Gland nut for a plug's cable entry, hard inner part; a soft skin will be moulded over it. The datum is the shoulder on the plug's grip where the neck begins, and distances run toward the cable.

The neck has an M42 x 1.5 outer thread, 17 mm long. Inside it sits a clamp with eight fingers, whose heels, rounded at 1 mm, are centred at 18.5 mm radius, 24.75 mm from datum. Over the nut's last 4.5 mm of travel, ending at the shoulder, each heel must be driven inward by 6 mm; as it swings it also moves 0.3 mm toward the shoulder. Thrust reaches 600 N at a hand torque of 5 N m. Cable up to 25 mm passes through.

The finished nut, skin included, may be up to 60 mm across and 30 long. The skin must hold against that torque. 50,000 a year.

The heels set the inside. The nut gains 4.5 - 0.3 = 4.2 mm on them while they go in by 6, and 4.2 / 6 is the tangent of 35°. So a cone at 35° to the end face runs from the thread down to a 25.6 mm cable hole.

PA6 slides well enough on the heels and carries the thread, which is moulded on a core that unscrews. The threaded length is nearly 20 mm, so the whole neck fits inside when the nut is home. A chamfer at the mouth helps it start.

A rim 54 mm across and 1.5 high meets the grip's shoulder as a hard stop, and gives the skin a clean edge to end on. Behind it the outside falls from 50.4 mm toward the rear. Five pointed hollows cut into it lock the skin against turning, and still leave about 1.6 mm of wall over the thread.

The model, in build123d:

```python
"""Nut core. z = 0 is the rim's rear face, 1.5 from the grip's shoulder when the nut is home; the cable is toward -z."""

from math import radians, tan
from build123d import *

DRAFT = 0.6
NECK_D = 42
CABLE_HOLE = 25.6  # for cable of up to 25
NUT_L = 26.5
NUT_D = 55.4
RIM_D, CORE_RIM = 54, 1.5  # the core's black rim
CORE_D, CORE_END_D, CORE_CHAMFER, SKIN_END = 50.4, 44.2, 3.5, 1.5
CONE_Z, CONE_SLOPE = -24, 35  # the cone that closes the clamp's fingers: its small end, and degrees to the end face
NUT_THREAD_Z = CONE_Z + (NECK_D - CABLE_HOLE) / 2 * tan(radians(CONE_SLOPE))
SCOOPS, SCOOP_AT, SCOOP_Z = 5, -88, -0.5  # count; angle and height of the first one's point
SCOOP_SPREAD, SCOOP_BEVEL = (-32, 21), 24  # degrees: its two sides to the axis, and their slope
SCOOP_FLOOR, SCOOP_R = [(28.8, 0), (23.8, -7.5), (23.5, -NUT_L)], 12  # radius and z; the round at its deepest place
SCOOP_SKIN = 1  # left over the core
DOWN = (Align.CENTER, Align.CENTER, Align.MAX)


def lean(length, angle=DRAFT):
    """How far a drafted face leans over this length."""
    return length * tan(radians(angle))


def turned(points, rounds=None):
    """A body of revolution from (radius, z) corners; rounds gives a radius by the corner's number."""
    with BuildPart(mode=Mode.PRIVATE) as body:
        with BuildSketch(Plane.XZ) as outline:
            Polygon(*points, align=None)
            for corner, radius in (rounds or {}).items():
                fillet(outline.vertices().sort_by_distance((*points[corner], 0))[0], radius)
        revolve(axis=Axis.Z)
    return body.part


def scoops(under=0):
    """What is cut away for the nut's pointed scoops: bevelled sides, and a hollow floor that dives from the point and runs out at the rear."""
    point, rear = SCOOP_Z + 2 * under, -NUT_L - 5
    with BuildPart(mode=Mode.PRIVATE) as cutter:
        with BuildSketch(Plane.YZ.offset(NUT_D / 2)):
            Polygon((0, point), *[(lean(point - rear, spread), rear) for spread in SCOOP_SPREAD], align=None)
        wedge = extrude(amount=(NECK_D - NUT_D) / 2, taper=SCOOP_BEVEL, mode=Mode.PRIVATE)
        with PolarLocations(0, SCOOPS, start_angle=SCOOP_AT):
            add(wedge)
        Cylinder(NUT_D, NUT_L, align=DOWN, mode=Mode.INTERSECT)
        add(turned([(0, 0), *[(r - under, z) for r, z in SCOOP_FLOOR], (0, -NUT_L)], {2: SCOOP_R}), mode=Mode.SUBTRACT)
    return cutter.part


def nut_core_outside():
    """The hard core's rim and cone, with hollows under the scoops that key the skin."""
    end, corner = SKIN_END - NUT_L, CORE_END_D / 2
    with BuildPart(mode=Mode.PRIVATE) as core:
        add(turned([(0, CORE_RIM), (RIM_D / 2, CORE_RIM), (RIM_D / 2, 0), (CORE_D / 2, 0), (corner + 0.7, end + CORE_CHAMFER + 0.7),
                    (corner - CORE_CHAMFER, end), (0, end)], {1: 0.5, 4: 3, 5: 1}))
        add(scoops(SCOOP_SKIN), mode=Mode.SUBTRACT)
    return core.part


neck, hole = NECK_D / 2, CABLE_HOLE / 2
with BuildPart() as core:
    add(nut_core_outside())
    # Thread, cone and cable hole
    add(turned([(0, CORE_RIM), (neck + 0.8, CORE_RIM), (neck, CORE_RIM - 0.8), (neck, NUT_THREAD_Z), (hole, CONE_Z), (hole, -NUT_L), (0, -NUT_L)]), mode=Mode.SUBTRACT)

result = core.part
```
